Oil for a vacuum pump's first stage comes up a pipe to a 0.6 mm jet in a flat steel valve seat. This part connects them and houses a relief valve, which holds 1.5 bar and spills up to 0.6 L/min into the surrounding oil.

From the jet, x runs along the seat, y up it and z outward:

- Screw holes in the seat lie at x = ±16, over M6 threads 11 mm deep that start 10.4 mm below its face.
- The 6 mm copper pipe rises in the plane x = 0. It leans 5° away from the seat, and its axis crosses y = 0 at z = 10.9. The pipe itself ends at y = -7.1.
- The relief valve has an 8 mm ball lifting 2 mm, a 7.2 mm spring and a hollow stop. The stop's 9.6 mm foot stands 21.5 mm from the shut ball's centre.
- A moving rubber flap needs everything beyond y = 13.

The oil reaches 80 °C. Make 400 a year.

Jet and relief valve share one bore, so only the pipe needs a linking duct. A 5 mm hole rises from the jet to a 90° ball seat, and the pipe's duct enters it from the side. Above the seat the bore widens to 10 mm for the spring and the stop's 9.6 mm foot. A 3 mm pin pressed across the block holds that foot, and the surplus leaves by a 5 mm side hole at z = 26.

The valve's length sets the height: the foot stands at 39.5 mm, and 44.5 mm leaves 2 mm of metal over the pin. The upper side stops at y = 11, 2 mm short of the flap's limit. The lower side reaches y = -14, which gives the pipe a socket about 7 mm deep.

Brass C360 suits this much drilling and solders to copper. The block is sawn from flat bar and milled. An O-ring groove 1.6 mm deep surrounds the jet, between the two 6.6 mm screw holes.

CAD program (CadQuery, mm):

```python
"""Feed block. It passes the oil of the pipe to the first stage's jet, and holds the relief valve."""

from math import cos, radians, sin
import cadquery as cq

ECCENTRIC = 25  # the pipe's lower bend lies this far above the axis of the pump's cylinder
LEAN = 13
SEAT_OUT = 148
VALVE_UP = 94
GASKET_GAP = 0.8
FIRST_VALVE = dict(y=9, screws=5, pitch=76)
SEAT_T = 9.6
SEAT_ROW = -28
PORT_THREAD = 16
PORT_PITCH = 1.5
SEAL_RING = 1.5
BALLAST_TAP = 13.2
BALL_ROOM, BALL_ROOM_END, BALL_SEAT_D = 10, 1.5, 5  # a seat of 90 degrees
BALL_STOP_D = 9.6
BALLAST_DEPTH = BALLAST_TAP + 3 * PORT_PITCH + 0.3 * (PORT_THREAD - PORT_PITCH - BALL_STOP_D)  # depth of the same stop in the pump's gas ballast port, which sets the length of this valve too
BALL_ROOM_L = BALLAST_DEPTH + SEAL_RING + BALL_ROOM_END  # from the foot of the stop
FEED_L, FEED_LOW, FEED_HIGH, FEED_T, FEED_SCREW_PITCH, FEED_RING = 48, -14, 11, 44.5, 32, (12, 2)
RELIEF_FOOT, RELIEF_PIN, SPILL_AT, SPILL_D = 39.5, (3, 24), 26, 5  # the relief valve's stop stands on a cross pin
PIPE_D = 6
PIPE_WALL = 1
PIPE_SLANT = 8
PIPE_RISE = 71
PIPE_SOCKET_D = 6.05
PIPE_SOCKET_L = 8
PIPE_DUCT_L = 15
DUCT_X = 161
PIN_FIT = 0.02
CLEAR = {4: 4.5, 5: 5.5, 6: 6.6, 8: 9, 10: 11, 12: 13.5, 16: 17.5}
DOWN = (0, 0, -1)
FRONT = (0, 1, 0)
RIGHT = (1, 0, 0)

UNDERSIDE = cq.Location(cq.Plane((0, 0, 0), RIGHT, DOWN))
OUTWARD = (cos(radians(LEAN)), 0, sin(radians(LEAN)))
SLOPE = cq.Location(cq.Plane((0, 0, 0), FRONT, OUTWARD))
FEED_AT = (-(FIRST_VALVE["screws"] - 1) / 2 * FIRST_VALVE["pitch"] + FEED_SCREW_PITCH / 2, SEAT_ROW)  # the feed block shares the rearmost screw of the first seat
FEED_SCREWS = [(i * FEED_SCREW_PITCH / 2, 0) for i in (-1, 1)]
FEED_FACE = SLOPE * cq.Location(
    (FIRST_VALVE["y"] + FEED_AT[0], VALVE_UP + FEED_AT[1], SEAT_OUT + GASKET_GAP + SEAT_T)
)
PIPE_CORNER = cq.Location((DUCT_X, FEED_FACE.toTuple()[0][1], ECCENTRIC), (0, 1, 0), -PIPE_SLANT)
PIPE_SOCKET = FEED_FACE.inverse * PIPE_CORNER * cq.Location((0, 0, PIPE_RISE - PIPE_SOCKET_L)) * UNDERSIDE


def pointed_hole(place, d, depth, tip):
    """A round hole with a conical end, as a solid to cut."""
    hole = (
        cq.Workplane("XZ")
        .polyline([(0, 0), (d / 2, 0), (d / 2, -depth), (0, -depth - tip)])
        .close()
        .revolve(360, (0, 0, 0), (0, 1, 0))
    )
    return cq.Workplane(obj=hole.val().moved(place))


def drill(place, d, depth):
    return pointed_hole(place, d, depth, 0.3 * d)


def ball_seat(place, depth):
    """The room of a ball, which ends in a seat of 90 degrees."""
    return pointed_hole(place, BALL_ROOM, depth, BALL_ROOM / 2)


def groove_depth(ring):
    """An O-ring is squeezed by about 22%."""
    return round(0.78 * ring[1], 1)


block = (
    cq.Workplane("XY")
    .center(0, (FEED_HIGH + FEED_LOW) / 2)
    .rect(FEED_L, FEED_HIGH - FEED_LOW)
    .extrude(FEED_T)
    .faces(">Z")
    .workplane(origin=(0, 0, 0))
    .hole(BALL_SEAT_D)
    .pushPoints(FEED_SCREWS)
    .hole(CLEAR[6])
)
block = block.cut(ball_seat(cq.Location((0, 0, FEED_T)), FEED_T - RELIEF_FOOT + BALL_ROOM_L))

ring_groove = (
    cq.Workplane("XY")
    .circle(FEED_RING[0] / 2 + 1.3 * FEED_RING[1])
    .circle(FEED_RING[0] / 2)
    .extrude(groove_depth(FEED_RING))
)
spill = cq.Workplane("XZ", origin=(0, 0, SPILL_AT)).circle(SPILL_D / 2).extrude(-FEED_LOW)
relief_pin = (
    cq.Workplane("XZ", origin=(0, FEED_HIGH, RELIEF_FOOT + RELIEF_PIN[0] / 2))
    .circle((RELIEF_PIN[0] - PIN_FIT) / 2)
    .extrude(FEED_HIGH - FEED_LOW)
)
block = block.cut(ring_groove).cut(spill).cut(relief_pin)

block = block.cut(drill(PIPE_SOCKET, PIPE_SOCKET_D, PIPE_SOCKET_L))
block = block.cut(drill(PIPE_SOCKET, PIPE_D - 2 * PIPE_WALL, PIPE_DUCT_L))

result = block
```
